A steel stop pin, 36 mm across, stands upright in a socket in a robot's base and tips up to 17.5° either way about a point 98 mm below the socket's seat; we need the cover that closes this socket against dust and water splashes, follows the pin and urges it back upright. Its seat is a flat round recess, 150 mm across and 6 to 12 mm deep, round a hole of 100 mm, all concentric with the upright pin. A lug that strikes the pin sweeps past 84 mm above the seat, the pin may tip several times a shift at 5 to 40 °C, and 400 covers are needed a year.

The cover must seal at two places and give way between them, so it is one compression-moulded NBR dome. It stands 72 mm high, which leaves 12 mm under the lug. At that height the pin moves (98 + 72) × tan 17.5° = 54 mm sideways. A 4 mm wall and a large rounded shoulder, 44 mm in radius outside, let the dome roll over instead of creasing at a corner. Rolling alone isn't enough, though: the wall measures 89 mm from foot to neck, and at full tip the side that the pin leaves must span 114 mm, so it stretches 28%.

The neck's bore is 34 mm, so it is stretched 6% over the pin. It grips along 16 mm, and its wall is 6 mm thick, as the pull is greatest there. This grip alone is too weak. With a modulus of about 3 MPa the neck presses on the pin with 3 × 0.06 × 6 / 18 × (π × 36 × 16) = 109 N. The most stretched quarter of the dome pulls with about 85 × 4 × 3 × 0.25 = 255 N, of which 190 N acts down along the pin and 170 N across it, which presses the neck on harder. To hold by itself, the neck would need a friction of 190 / (109 + 170) = 0.7; wet rubber on steel has about 0.5 or less, and the neck would slip. So its outside is straight, 46 mm across and 12 mm high, for a bought stainless hose clip 9 mm wide. With its band pulled to only 100 N, the clip adds 2π × 100 = 630 N, and a friction of 190 / (109 + 170 + 630) = 0.2 is enough. The clip's screw is set square to the way that the pin tips, clear of the folding dome.

The foot is 150 mm across, fits the recess and is glued to its floor. The wall alone would be glued on a ring only 4 mm wide, which the stretched side tends to peel up. An inward lip, 4 mm thick with a bore of 110 mm, makes the glued ring 20 mm wide, so the 255 N of the most stretched quarter pull on 2040 mm² of glue instead of 460 mm². The tipped pin reaches 51 mm from the middle there and clears the lip by 4 mm. The lip stretches 29% when the cover is pulled off the mould's core, which NBR stands. The dome's stiffness pushes the pin towards the middle; how far it rights the pin has to be tested, and with it the glue's outer edge, where the wall pulls first.

The part in CadQuery (millimetres):

```python
"""Stop boot. Closes the socket and centres the stop pin."""

import cadquery as cq

STOP_PIN_D = 36
BOOT_D, BOOT_HIGH, BOOT_WALL, BOOT_NECK = 150, 72, 4, 34  # the neck is stretched over the pin
BOOT_GRIP, BOOT_LIP = 12, 110  # height of the neck's straight outside, for a hose clip 9 wide; bore of the foot's glued lip


def half_section(profile):
    """The face that a profile of (diameter, z) corners encloses beside the z axis; a third number rounds that corner."""
    points = [(d / 2, z) for d, z, *_ in profile]
    section = cq.Sketch().polygon([*points, points[0]])
    for d, z, *radius in profile:
        if radius:
            corner = cq.selectors.NearestToPointSelector((d / 2, z, 0))
            section = section.reset().vertices(corner).fillet(radius[0])
    return section.reset()


BOOT_ROOF = BOOT_HIGH - BOOT_GRIP  # where the neck rises from the dome
BOOT_OUTSIDE = [
    (BOOT_D, 0),
    (BOOT_D - 4, BOOT_ROOF - 2, 44),
    (STOP_PIN_D + 10, BOOT_ROOF),
    (STOP_PIN_D + 10, BOOT_HIGH),
]
BOOT_INSIDE = [
    (BOOT_NECK, BOOT_HIGH),
    (BOOT_NECK, BOOT_ROOF - BOOT_WALL),
    (BOOT_D - 4 - 2 * BOOT_WALL, BOOT_ROOF - 2 - BOOT_WALL, 44 - BOOT_WALL),
    (BOOT_D - 2 * BOOT_WALL, BOOT_WALL, 3),
    (BOOT_LIP, BOOT_WALL),
    (BOOT_LIP, 0),
]

boot = (
    cq.Workplane("XZ")
    .placeSketch(half_section(BOOT_OUTSIDE + BOOT_INSIDE))
    .revolve(360, (0, 0, 0), (0, 1, 0))
)

result = boot
```
